This foot-operated latch holds the wheelchair-carrying tiller down on a stair climber. Datum: the latch's shaft, 16 mm across; x toward the upstairs end, z up.

The tiller's catch pin, 12 mm, lies at (−8, 50) between cheeks whose inner faces are 144 mm apart. On a flight it pulls away from the shaft with 2.5 kN. The pin must snap in by itself when the tiller is leant back, and no load may work it loose.

A deck lies at z −33 and ends at x 50; use it for both end stops. A compression spring stands on it at x 36, 49 mm long when shut, on a seat with a 6 mm spigot; the same seat goes into your part above it.

A second lock, a 10 mm bar, swings at 16 mm radius about (20, 84). When lowered it stands at (5.4, 77.5) and must block opening. A switch lever needs a 4 mm radius nose at (−16, 27). Build 300 a year, for wet use.

Two hooks share the 2.5 kN, and a pedal joins them, so both open together. All three come from one 4 mm S355 blank, laser-cut, with the hooks folded down from the pedal. They stand 136 mm apart over their outsides, 4 mm clear of each cheek.

Each hook reaches over the pin from the upstairs side. Its throat is undercut by 3°, so the pull draws it shut.

The back of each hook is hollowed at 21.6 mm radius about the second lock's hinge. The lowered bar stands in that hollow with 0.6 mm of play, and the hook runs against it if someone treads on the pedal. The back's straight run below the hollow leaves a neck of 13.2 mm beside the throat. With 1.25 kN about 14 mm off its middle, the neck sees roughly 175 MPa if reckoned as a straight bar. The throat's tight curve raises that to about 250 MPa at the inner edge, 70% of yield.

The pedal is 60 mm long, 20 mm above the shaft, with a 6.2 mm hole for the spring's upper seat. The hooks' lower edges meet the deck at both ends of the swing.

The model, in CadQuery:

```python
"""Latch."""

import math
import cadquery as cq

PIVOT = (549, 143)
LATCH = (719, 127)
DECK_Z = 94
BAR_D = 16
CATCH, CATCH_D, CATCH_PLAY = (162, 34), 12, 0.8
HOOK_T = 4
HOOK_Y = 64
PEDAL_X = (28, 88)
PEDAL_Z = 20
PEDAL_DROP = 36
SPRING_X = 36
PEG_SEAT = (11, 6, 6)
HOOK_BUMP = (-16, 27, 4)  # presses the latch switch
GUARD = (190, 68)
GUARD_BAR_D, GUARD_BAR, GUARD_BAR_PLAY = 10, (16, 204), 0.6  # radius and angle from the hinge, lowered, where it bars the hooks
HOOK_HORN = (4, 199)  # its radius, and its angle from the guard's hinge


def at_angle(length, angle, centre=(0, 0)):
    return centre[0] + length * math.cos(math.radians(angle)), centre[1] + length * math.sin(math.radians(angle))


def normals(corners):
    """For a band drawn anticlockwise round circles (x, y, r), the outward direction of each straight run. A negative r is a hollow."""
    return [math.atan2(b[1] - a[1], b[0] - a[0]) - math.acos((a[2] - b[2]) / math.dist(a[:2], b[:2])) for a, b in zip(corners, corners[1:] + corners[:1])]


def turn(before, after, r):
    return (after - before) % math.tau if r > 0 else -((before - after) % math.tau)


def outline(plane, *corners):
    """The closed wire, on the given workplane, of straight runs and arcs round the given circles; a corner with no radius is sharp."""
    corners = [(*c, 0)[:3] for c in corners]
    ways = normals(corners)
    on = lambda c, a: (c[0] + c[2] * math.cos(a), c[1] + c[2] * math.sin(a))
    wire = plane.moveTo(*on(corners[0], ways[-1]))
    for k, c in enumerate(corners):
        if c[2]:
            wire = wire.threePointArc(on(c, ways[k - 1] + turn(ways[k - 1], ways[k], c[2]) / 2), on(c, ways[k]))
        if k < len(corners) - 1:
            wire = wire.lineTo(*on(corners[k + 1], ways[k]))
    return wire.close()


def folded(plane, points, t, r):
    """The section of a bent sheet: its outer side follows the points, the metal lies to their left, and the bends have the inside radius r."""
    points = [cq.Vector(*p) for p in points]
    runs = [(b - a).normalized() for a, b in zip(points, points[1:])]
    lefts = [cq.Vector(-d.y, d.x) for d in runs]
    there, back = [], []
    for k in range(1, len(points) - 1):
        reach = r + t if runs[k - 1].cross(runs[k]).z > 0 else -r
        centre = points[k] + (lefts[k - 1] + lefts[k]) * (reach / (1 + lefts[k - 1].dot(lefts[k])))
        there = [*there, (centre.x, centre.y, reach)]
        back = [(centre.x, centre.y, t - reach), *back]
    ends = [(p.x, p.y) for p in (points[0], points[-1], points[-1] + lefts[-1] * t, points[0] + lefts[0] * t)]
    return outline(plane, ends[0], *there, ends[1], ends[2], *back, ends[3])


def channel(plane, inside, depth, t, top=0):
    """The section of a U that opens downward, with the outside of its web at top."""
    return folded(plane, [(inside / 2 + t, top - depth), (inside / 2 + t, top), (-inside / 2 - t, top), (-inside / 2 - t, top - depth)], t, t)


HOOK_CATCH, HOOK_GUARD = [(PIVOT[0] + x - LATCH[0], PIVOT[1] + z - LATCH[1]) for x, z in (CATCH, GUARD)]


def make_latch():
    """Two hooks joined by the pedal. The throat is undercut by 3 degrees, so the load draws it shut.

    Each hook's back is hollowed about the guard's hinge: the lowered guard's bar stands there, and no push on the pedal can turn it away.
    """
    hollow = GUARD_BAR[0] + GUARD_BAR_D / 2 + GUARD_BAR_PLAY
    horn = at_angle(hollow + HOOK_HORN[0] + 0.05, HOOK_HORN[1], HOOK_GUARD)
    radial = math.degrees(math.atan2(HOOK_CATCH[1], HOOK_CATCH[0]))
    tip, throat = at_angle(6, radial + 90, at_angle(CATCH_D / 2 + CATCH_PLAY + 1.1, radial, HOOK_CATCH)), at_angle(1.5, radial - 90, HOOK_CATCH)
    (front, rear), bend, low = PEDAL_X, PEDAL_Z - 2 * HOOK_T, PEDAL_Z - PEDAL_DROP
    hook = (
        outline(cq.Workplane("XZ", origin=(0, HOOK_Y + HOOK_T, 0)),
                (-16, DECK_Z - LATCH[1] + 5, 5), (8, low - 10, -10), (rear - 3, low + 3, 3), (rear, bend), (front, bend), (front - 2, bend - 2, -2), (14, PEDAL_Z - 2, 10), (10, 45, 10),
                (*HOOK_GUARD, -hollow), (*horn, HOOK_HORN[0]), (*tip, 1.5), (*throat, -CATCH_D / 2 - CATCH_PLAY), HOOK_BUMP, (-24, -4, -10))
        .moveTo(0, 0)
        .circle(BAR_D / 2 + 0.15)
        .extrude(HOOK_T)
    )
    pedal = channel(cq.Workplane("YZ", origin=(front, 0, 0)), 2 * HOOK_Y, 3 * HOOK_T, HOOK_T, PEDAL_Z).extrude(rear - front)
    return (
        pedal.union(hook)
        .union(hook.mirror("XZ"))
        .copyWorkplane(cq.Workplane("XY", origin=(SPRING_X, 0, PEDAL_Z)))
        .hole(PEG_SEAT[2] + 0.2)
    )


result = make_latch()
```
